A servo reads its output angle from a small magnet at the inner end of the output shaft. The magnet is a disc 3 mm in diameter and 2 mm thick, magnetised across its diameter. It must sit centred on the axis, with its face flush with the shaft's end, 0.6 mm from a fixed sensor chip. The shaft is magnetic stainless steel and would draw the field away from the chip. Its end has a bore 4.5 mm in diameter and 2.8 mm deep, with a 0.5 mm radius round the floor. Design what holds the magnet in that bore. It turns with the shaft at up to 600 degrees a second, on an engine, at -40 to +90 °C. Yearly need: 1,200.

The holder has to be a spacer as much as a mount, so it must not be magnetic. Brass does that, and C360 turns cleanly at this size.

I make it a cup. The pocket is 3.1 mm in diameter and 2 mm deep, so the magnet ends flush with the rim. The wall is 0.65 mm and the floor 0.8, which keeps steel away from the magnet's side and back. The overall height of 2.8 mm fills the shaft's bore, so the bore's floor sets the magnet's height and with it the gap to the chip.

Nothing but inertia loads it, and both joints are bonded with epoxy. The outside is 4.4 mm, which leaves a film of 0.05 mm all round, as does the pocket. Such a thin gap also limits how far the magnet can sit off centre.

The closed end has a 0.5 mm chamfer. Without it the cup would ride on the radius in the bore and stand proud, toward the chip. Tumbling removes the burrs.

CAD program (CadQuery, mm):

```python
"""Magnet holder."""

import cadquery as cq

SHAFT_ROOT = 0.5
MAGNET_D, MAGNET_H, HOLDER_BORE, HOLDER_H, GLUE_GAP = 3, 2, 4.5, 2.8, 0.1

result = (
    cq.Workplane("XY")
    .circle((HOLDER_BORE - GLUE_GAP) / 2)
    .extrude(HOLDER_H)
    .faces(">Z")
    .edges()
    .chamfer(SHAFT_ROOT)
    .cut(cq.Workplane("XY").circle((MAGNET_D + GLUE_GAP) / 2).extrude(MAGNET_H))
)
```
